This is the top cover of a cart's shell, 450 x 550 mm outside. It also carries the load tray: 490 N through two bars, 25 mm wide and lengthwise at x ±140. From the middle, x right, y rear:

- M4 threads in the frame: x ±213 at y ±70 and ±210; ±120 at ±263; ±120 and ±160 at ±175.5. They lie in a weldment, so expect scatter.
- Stiffening ribs lie below at x 108 to 162 on both sides, y ±158. They are spot welded to your underside before powder coating, and hold the nuts for the tray's screws.
- Drive wheels, 125 mm in diameter, at x 169 to 201 on both sides, y 0, can rise 1.4 mm above your underside.
- The tray hooks on with four pegs, head 13 and neck 7 mm, at x ±140, y ±215. It drops in 14 mm further forward and slides back. M5 screws lock it at x ±140, y 145 or -145.
- Battery holder (212 x 107 mm, middle at y 86) and controller (200 x 96, middle at y -90) must lift out.

300 a year.

Frame and ribs do the carrying, so the deck can be one flat 1.5 mm DC01 sheet, laser cut and powder coated, with no bends. It measures 442 x 542 mm, 4 mm inside the shell's edge all round.

One opening of 254 x 292 mm serves both battery and controller, which between them reach from y -138 to 139.5. Its long edges lie over the ribs, and these leave a 19 mm ledge for a hatch.

A raised wheel would strike the sheet, so each has a slot of 40 x 60 mm, with 4 mm to spare on either side of the tread.

The pegs enter 15 mm holes and slide back into slots 8.6 mm wide, too narrow for their 13 mm heads. Holes for the tray's screws are at both y 145 and -145, so the tray fits either way round.

The 20 frame screws are M4 in 5.5 mm holes, which takes up the weldment's scatter.

CAD program (CadQuery, mm):

```python
"""Deck."""

import cadquery as cq

WIDTH = 450
LENGTH = 550
SHEET = 1.5
BATTEN_X = 140
TRAY_SCREW_Y = -145  # two screws lock the tray on its four pegs; the deck has holes for them either way round, over nuts in the ribs
PEG_Y = 215
KEYHOLE, KEYHOLE_SLOT, KEYHOLE_SLIDE = 15, 8.6, 14
CLEAR = {3: 3.4, 4: 4.5, 5: 5.5, 6: 6.6}
CASTOR_Y = 200
MEMBER_WIDE = 76
TRACK = 370
DECK_INSET, SCREW_INSET = 4, 12
SIDE_SCREWS = [(s * (WIDTH / 2 - SCREW_INSET), y) for s in (-1, 1) for y in (-210, -70, 70, 210)]
BESIDE_BATTEN, MEMBER_SCREW_IN = 20, 13.5
WHEEL_SLOT = (40, 60)
DECK_HOLE = 5.5  # wide for M4: the nuts lie in a weldment
HATCH = (252, 290)
HATCH_GAP = 1
HATCH_CORNER = 15
SIDES = (-1, 1)
MEMBER_SCREWS = [(s * BATTEN_X + k * BESIDE_BATTEN, MEMBER_WIDE / 2 - MEMBER_SCREW_IN) for s in SIDES for k in SIDES]
END_SCREWS = [(s * (BATTEN_X - BESIDE_BATTEN), SCREW_INSET) for s in SIDES]
DECK_SCREWS = SIDE_SCREWS + [(x, e * (LENGTH / 2 - y)) for e in SIDES for x, y in END_SCREWS] + [(x, e * (CASTOR_Y - y)) for e in SIDES for x, y in MEMBER_SCREWS]
TRAY_NUTS = [(s * BATTEN_X, e * TRAY_SCREW_Y) for s in SIDES for e in SIDES]
PEGS = [(s * BATTEN_X, e * PEG_Y) for s in SIDES for e in SIDES]

hatch = (
    cq.Workplane("XY")
    .rect(HATCH[0] + 2 * HATCH_GAP, HATCH[1] + 2 * HATCH_GAP)
    .extrude(SHEET)
    .edges("|Z")
    .fillet(HATCH_CORNER + HATCH_GAP)
)
# the wheels rise into these
wheel_slots = cq.Workplane("XY").rarray(TRACK, 1, 2, 1).rect(*WHEEL_SLOT).extrude(SHEET).edges("|Z").fillet(6)

deck = (
    cq.Workplane("XY")
    .rect(WIDTH - 2 * DECK_INSET, LENGTH - 2 * DECK_INSET)
    .extrude(SHEET)
    .edges("|Z")
    .fillet(4)
    .cut(hatch)
    .cut(wheel_slots)
    .faces(">Z")
    .workplane(origin=(0, 0, 0))
    .pushPoints(DECK_SCREWS)
    .hole(DECK_HOLE)
    .pushPoints(TRAY_NUTS)
    .hole(CLEAR[5])
    # the tray drops in at the front of each keyhole and slides back
    .pushPoints([(x, y - KEYHOLE_SLIDE / 2) for x, y in PEGS])
    .slot2D(KEYHOLE_SLIDE + KEYHOLE_SLOT, KEYHOLE_SLOT, 90)
    .cutThruAll()
    .pushPoints([(x, y - KEYHOLE_SLIDE) for x, y in PEGS])
    .hole(KEYHOLE)
)

result = deck
```
